- Job: the sacrificial stop of a robot's elbow. It gives way once in a hard overrun and is then replaced.
- One on each side of a steel block: 2 per robot, 600 a year.
- Seat in the block: Ø19, 6 mm deep. Retaining compound holds the cup in it.
- Opposite: a flat face on a cast aluminium arm, which must be met 40 mm from the seat's floor.
- Line of action: 121.5 mm from the elbow's axis.
- An overrun brings 570 J.
- The drive's own peak, 3,060 N m, must leave it whole.
- It must not dig into the aluminium. Indoors; a cheap spare.

A thin steel tube that folds takes much energy in a short stroke, and costs little. The drive's peak pushes with 3,060 / 0.1215 = 25 kN. Ø18.9 outside and Ø14.5 inside give 115 mm² of wall, so that push makes 218 MPa, just under the 225 MPa yield of S235 in bars over 16 mm thick. The folding load is estimated at 38 kN. Over 19 mm that takes 720 J against the 570 J asked; both figures are still to be tested.

An open end would press on the aluminium with 38,000 / 115 = 330 MPa. The hole therefore stops 36 mm deep and leaves a 4 mm closed end, which brings the average pressure down to about 145 MPa.

The cup is turned and drilled from normalised bar, which keeps the 225 MPa and is soft enough to fold and not split. The hole is drilled short and finished with a flat-bottomed tool: an ordinary drill's point is 4.4 mm long here and would come through the 4 mm end. The open end sits in the block with 0.1 mm of play, which the retaining compound fills.

CAD program (build123d, mm):

```python
"""Crush cup."""

import math
from dataclasses import dataclass, replace
from functools import cache
from build123d import *

WAYS = {"+X": (1, 0, 0), "-X": (-1, 0, 0), "+Y": (0, 1, 0), "-Y": (0, -1, 0), "+Z": (0, 0, 1), "-Z": (0, 0, -1)}
PIPE_1_8, PIPE_1_4, PIPE_3_8 = 9.728, 13.157, 16.662  # ISO 7-1
PITCH = {3: 0.5, 4: 0.7, 5: 0.8, 6: 1, 8: 1.25, 10: 1.5, 12: 1.75, 16: 2, PIPE_1_8: 0.907, PIPE_1_4: 1.337, PIPE_3_8: 1.337}
TAP_DRILL = {3: 2.5, 4: 3.3, 5: 4.2, 6: 5, 8: 6.8, 10: 8.5, 12: 10.2, 16: 14, PIPE_1_8: 8.8, PIPE_1_4: 11.8, PIPE_3_8: 15.5}
CLEARANCE = {3: 3.4, 4: 4.5, 5: 5.5, 6: 6.6, 8: 9, 10: 11, 12: 13.5, 16: 17.5}  # ISO 273
SCREW_HEAD = {3: (5.5, 2.5), 4: (7, 3), 5: (8.5, 4), 6: (10, 5), 8: (13, 6), 10: (16, 8), 12: (18, 10), 16: (24, 14)}  # ISO 4762: head, key
WASHERS = {8: (8.4, 15, 1.6), 10: (10.5, 20, 2), 16: (17, 30, 3)}  # ISO 7092 and 7089, 300 HV: they keep a class 12.9 screw under 250 MPa on aluminium
LEAD_IN = 0.5  # chamfer on seats and turned edges
RAMP = (2, 30)  # length and angle of the lead-in that an O-ring passes; its mouth is 1.1 wider than the ring
CORD, GLAND = 3, (4, 2.4)  # an O-ring's cord, and the width and depth of its groove: squeezed 20%, filled to 74%
DRILL_POINT = 0.3  # length of a 118 degree point, in diameters


def point(way, level, u=0, v=0):
    """The point at a level along an axis; u and v are the other two of x, y, z, in that order."""
    return Vector({"X": (level, u, v), "Y": (u, level, v), "Z": (u, v, level)}[way[-1]])


def facing(way, level=0, u=0, v=0):
    """The plane through that point which looks along the way."""
    return Plane(point(way, level, u, v), x_dir=point(way, 0, 1, 0), z_dir=WAYS[way])


def polar(radius, angle, centre=(0, 0)):
    return (centre[0] + radius * math.cos(math.radians(angle)), centre[1] + radius * math.sin(math.radians(angle)))


def oblong(u0, u1, v0, v1, radius=0):
    """Corners (u, v, radius) of a rectangle."""
    return ((u0, v0, radius), (u1, v0, radius), (u1, v1, radius), (u0, v1, radius))


def contour(steps, edge=LEAD_IN, inside=False):
    """The (r, z) of a stepped shaft or bore, with its outer corners chamfered."""
    start, *rest = steps
    side = -1 if inside else 1
    radii = [d / 2 for d, _ in rest]
    levels = [start, *(z for _, z in rest)]
    chain = []
    for k, r in enumerate(radii):
        for near, z, way in ((k - 1, levels[k], 1), (k + 1, levels[k + 1], -1)):
            step = side * (r - radii[near]) if 0 <= near < len(radii) else edge
            size = step if step < 1.2 * edge else edge
            chain += [(r - side * size, z), (r, z + way * size)][::way] if size > 0 and r else [(r, z)]
    return [spot for k, spot in enumerate(chain) if not k or math.dist(spot, chain[k - 1]) > 1e-6]


@dataclass(frozen=True)
class Blank:
    """A lathe piece: outer and inner contour as (r, z), and grooves as (diameter, from, width, shaft)."""
    outside: tuple
    inside: tuple = ()
    grooves: tuple = ()


def blank(outside, inside=None, grooves=(), edge=LEAD_IN):
    return Blank(tuple(contour(outside, edge)), tuple(contour(inside, edge, True)) if inside else (), grooves)


@dataclass(frozen=True)
class Holes:
    """Like holes in a face that looks along the way. Kinds: drill, tap, ream, flat (a counterbore), seat (a fit with a lead-in),
    sealed (a seat with a ramp for an O-ring), gland (the groove for an O-ring of that bore)."""
    kind: str
    d: float
    way: str
    level: float
    depth: float
    spots: tuple = ((0, 0),)
    through: bool = False

    @property
    def floor(self):
        return self.level - self.depth * sum(WAYS[self.way])

    @property
    def drilled(self):
        """Depth of the tap drill."""
        return self.depth + 3 * PITCH[self.d]

    def places(self, frame=Location(), lift=0):
        return [frame * facing(self.way, self.level, *spot).offset(lift).location for spot in self.spots]

    def clear(self, level, depth, way=None):
        """The clearance holes that match these tapped ones."""
        return Holes("drill", CLEARANCE[self.d], way or self.way, level, depth, self.spots, True)

    def sunk(self, level, depth, way=None, washers=False):
        """The counterbores for their screws' heads, or for the washers under these."""
        d = WASHERS[self.d][1] + 1.5 if washers else math.floor(SCREW_HEAD[self.d][0] * 1.1 + 0.9)
        return Holes("flat", d, way or self.way, level, depth, self.spots)

    def threads(self):
        return [{"male": False, "d": self.d, "pitch": PITCH[self.d], "from": list(point(self.way, self.level, *spot)), "to": list(point(self.way, self.floor, *spot))} for spot in self.spots]


@dataclass(frozen=True)
class Crush:
    """A mild steel tube that folds up under a blow, and is renewed after it. One stands in either side of a block at +Y of the joint's axis.
    Its own axis lies at a height, and touches the circle of that radius at an angle from +Y; its tip reaches past that point."""
    d: float
    bore: float
    length: float
    seat_d: float
    seated: float
    radius: float
    angle: float
    height: float
    tip: float

    @property
    def face(self):
        return self.tip - self.length + self.seated

    @property
    def seats(self):
        """Each seat, and the angle by which it is turned about the joint's axis."""
        return [(Holes("flat", self.seat_d, way, side * self.face, self.seated, ((self.radius, self.height),)), -side * self.angle) for way, side in (("+X", 1), ("-X", -1))]

    def flank(self, outward, corner):
        """A corner of the block, on the face round the seat at +X."""
        return (*polar(self.face, -self.angle, polar(self.radius + outward, 90 - self.angle)), corner)

    def places(self, frame):
        return [seat.places(frame * Rot(Z=angle), -self.seated)[0] for seat, angle in self.seats]


ELBOW_CRUSH = Crush(d=18.9, bore=14.5, length=40, seat_d=19, seated=6, radius=121.5, angle=23, height=50, tip=10)
CUP_HOLE = Holes("flat", ELBOW_CRUSH.bore, "-Z", 0, ELBOW_CRUSH.length - 4)
CRUSH_CUP = blank((0, (ELBOW_CRUSH.d, ELBOW_CRUSH.length)), edge=0.3)


def outline(corners, plane=Plane.XY):
    """A sketch through corners (u, v) or (u, v, radius)."""
    with BuildSketch() as sketch:
        with BuildLine():
            Polyline(*[corner[:2] for corner in corners], close=True)
        make_face()
        for u, v, radius in (corner for corner in corners if len(corner) > 2 and corner[2]):
            fillet(sketch.vertices().sort_by_distance((u, v, 0))[0], radius)
    return plane * sketch.sketch


def prism(axis, start, end, corners, draft=0, mode=Mode.ADD):
    """Extrudes an outline along X, Y or Z; with draft it narrows toward the end."""
    plane = facing({"X": "+X", "Y": "-Y", "Z": "+Z"}[axis], start)
    along = point(axis, end - start).normalized()
    face = outline(corners, plane).face()
    face = face if face.normal_at().dot(along) > 0 else -face
    return extrude(face, abs(end - start), dir=along, taper=draft, mode=mode)


def revolved(profile, plane=Plane.XY, mode=Mode.ADD):
    """Revolves a closed profile of (r, z) about the plane's normal."""
    return revolve(outline(profile, Plane(plane.origin, plane.x_dir, -plane.y_dir)), Axis(plane.origin, plane.z_dir), mode=mode)


def solid_of(chain, plane=Plane.XY, mode=Mode.ADD):
    """Revolves an outer contour of (r, z), closed to the axis."""
    return revolved([(0, chain[0][1]), *chain, (0, chain[-1][1])], plane, mode)


def stepped(steps, plane=Plane.XY, edge=0, mode=Mode.ADD):
    return solid_of(contour(steps, edge), plane, mode)


def groove(d, start, width, outside):
    revolved(oblong(d / 2, outside / 2 + 0.1, start, start + width), mode=Mode.SUBTRACT)


def turned(blank):
    """A lathe piece with its grooves."""
    if blank.inside:
        revolved([*blank.outside, *blank.inside[::-1]])
    else:
        solid_of(blank.outside)
    for sizes in blank.grooves:
        groove(*sizes)


@cache
def hole_cutter(holes):
    """One hole, from z = 0 down."""
    r, depth = holes.d / 2, holes.depth
    if holes.kind == "gland":
        chain = [(r + (CORD + side * GLAND[0]) / 2, z) for side, z in ((1, 0), (1, -depth), (-1, -depth), (-1, 0))]
    elif holes.kind == "seat":
        chain = [(r + LEAD_IN, 0), (r, -LEAD_IN), (r, -depth), (0, -depth)]
    elif holes.kind == "sealed":
        chain = [(r + RAMP[0] * math.tan(math.radians(RAMP[1])), 0), (r, -RAMP[0]), (r, -depth), (0, -depth)]
    elif holes.through or holes.kind == "flat":
        chain = [(r, 0), (r, -depth), (0, -depth)]
    elif holes.kind == "drill":
        chain = [(r, 0), (r, -depth), (0, -depth - DRILL_POINT * holes.d)]
    else:
        core, deep = (TAP_DRILL[holes.d], holes.drilled) if holes.kind == "tap" else (holes.d - 0.2, depth + 0.5)
        chain = [(r, 0), (r, -depth), (core / 2, -depth), (core / 2, -deep), (0, -deep - DRILL_POINT * core)]
    with BuildPart() as cutter:
        revolved(chain if holes.kind == "gland" else [(0, 0), *chain])
    return cutter.part


def machine(cuts, frame=Location()):
    """Cuts the lands, then the holes."""
    holes = []
    for cut in cuts:
        if isinstance(cut, Holes):
            holes += [place * hole_cutter(cut) for place in cut.places(frame)]
            continue
        with BuildSketch(frame * facing(cut.way, cut.level, *cut.centre).location) as land:
            if isinstance(cut.size, tuple):
                RectangleRounded(*cut.size, cut.cutter / 2)
            else:
                Circle(cut.size / 2)
        extrude(land.sketch, cut.height, mode=Mode.SUBTRACT)
    if holes:
        add(holes, mode=Mode.SUBTRACT)


@cache
def make_round(outside, inside=None, cuts=(), key=None, edge=0):
    """A bought round part; its tapped holes are plain."""
    with BuildPart() as part:
        stepped(outside, edge=edge)
        if inside:
            stepped(inside, mode=Mode.SUBTRACT)
        if key:
            prism("Z", inside[0], inside[1][1], oblong(0, key.roof, -key.width / 2, key.width / 2), mode=Mode.SUBTRACT)
        machine(replace(cut, through=True) for cut in cuts)
    return part.part


PIECES, BODIES, COPIES = {}, {"base": []}, {}


def listed(name, body, places, shape, entry):
    """Enters copies of a piece in the parts list and on their body (one body for all, or one for each), and places them."""
    places = [places] if isinstance(places, Location) else list(places)
    PIECES[name] = entry
    COPIES[name] = [f"{name}-{k + 1}" for k in range(len(places))]
    for copy, owner in zip(COPIES[name], [body] * len(places) if isinstance(body, str) else body):
        BODIES.setdefault(owner, []).append(copy)
    return [place * shape for place in places]


def bought(name, body, places, shape, title, grams=None, finish="steel", material="steel", threads=(), flexible=False):
    entry = {"bought": title, "finish": finish, "material": material, "grams": grams, "threads": list(threads), "flexible": flexible}
    return listed(name, body, places, shape, {word: value for word, value in entry.items() if value})


def washers(name, body, places, size, d, thickness):
    return bought(name, body, places, make_round((0, (d, thickness)), (0, (size + 0.4, thickness))), f"large washer M{size}, {d} x {thickness}")


piece = CRUSH_CUP
cuts = [CUP_HOLE]

with BuildPart() as part:
    turned(piece)
    machine(cuts)

result = part.part
```
